This is the lowest frame member of an indoor delivery robot. It guides the battery, holds the cover that carries it, and stops the two wheel arms when they drop. Datum: plate centre, x across, y along.

- Hangs from four M6 posts at (±108, ±54).
- Battery, 170 × 89 in plan and 3.9 kg, passes up through the middle.
- Battery cover: four M5 screws from below at (±50, ±55).
- Wheel arms, 27 wide, are centred at x = ±138. Their tails, near y = -55, sink to the plate's level.
- Each arm lands on a rubber buffer, 15 in diameter with an M4 stud, at (±138, 40), with up to 200 N.
- The tyres' inner faces are at x = ±157.5.
- Indoor use, close to wet floors.
- 3,000 a year.

Everything here lies in one plane, so a flat laser-cut plate does the job. I use 3 mm mild steel, powder coated against wet floors.

The window is 172 × 91, which leaves the battery 1 mm all round. The body is 241 wide: its edge is 4 inside the arms, so their tails can sink beside it.

Only the buffers need to reach under the arms. Two ears, 28 wide, carry them and end at x = ±151.5, 6 short of the tyres. A buffer stands 17.5 beyond the body's edge, so 200 N bends the ear with 200 × 17.5 / (28 × 3² / 6) = 83 MPa, well under the steel's 235. The corners are rounded to 5, also where the ears join.

M4 and M5 threads would be short in 3 mm, so those holes are sized for clinch nuts, 5.4 and 6.4. The posts' screws pass through 6.6 holes.

The model, in OpenSCAD:

```openscad
// Bottom plate.

$fn = 96;

CLEAR_M6 = 6.6;
NUT_HOLE_M4 = 5.4;  // for self-clinching nuts
NUT_HOLE_M5 = 6.4;

// Two or four points, dx and dy to each side of a centre.
function pattern(dx, dy, centre = [0, 0]) =
    [for (y = dy == 0 ? [0] : [-dy, dy], x = dx == 0 ? [0] : [-dx, dx]) centre + [x, y]];

eps = 0.01;
PLATE = 3;
CARRIER_X = 138;
CARRIER_W = 27;
// the bottom plate's ears carry the lower buffers, and end under the carriers' outer faces, clear of the tyres
DROOP_Y = 40;
DROOP_EAR_W = 28;
DROOP_STOPS = pattern(CARRIER_X, 0, [0, DROOP_Y]);
INNER_PILLARS = pattern(108, 54);
BATTERY_W = 170;
BATTERY_T = 89;
HATCH_SCREWS = pattern(50, 55);
CORNER_R = 5;
WINDOW_R = 4;


// Round holes through the plate.
module holes(points, d) {
    for (p = points)
        translate([p[0], p[1], -eps])
            cylinder(d = d, h = PLATE + 2 * eps);
}

module outline() {
    // outer corners
    offset(r = CORNER_R) offset(delta = -CORNER_R)
        // inner corners, where the ears meet the plate
        offset(r = -CORNER_R) offset(delta = CORNER_R)
            union() {
                square([2 * CARRIER_X - CARRIER_W - 8, 134], center = true);
                translate([0, DROOP_Y])
                    square([2 * CARRIER_X + CARRIER_W, DROOP_EAR_W], center = true);
            }
}

module battery_window() {
    offset(r = WINDOW_R)
        square([BATTERY_W + 2 - 2 * WINDOW_R, BATTERY_T + 2 - 2 * WINDOW_R], center = true);
}

module plate() {
    difference() {
        linear_extrude(PLATE) outline();
        translate([0, 0, -eps])
            linear_extrude(PLATE + 2 * eps) battery_window();
        holes(INNER_PILLARS, CLEAR_M6);
        holes(HATCH_SCREWS, NUT_HOLE_M5);
        holes(DROOP_STOPS, NUT_HOLE_M4);
    }
}

plate();
```
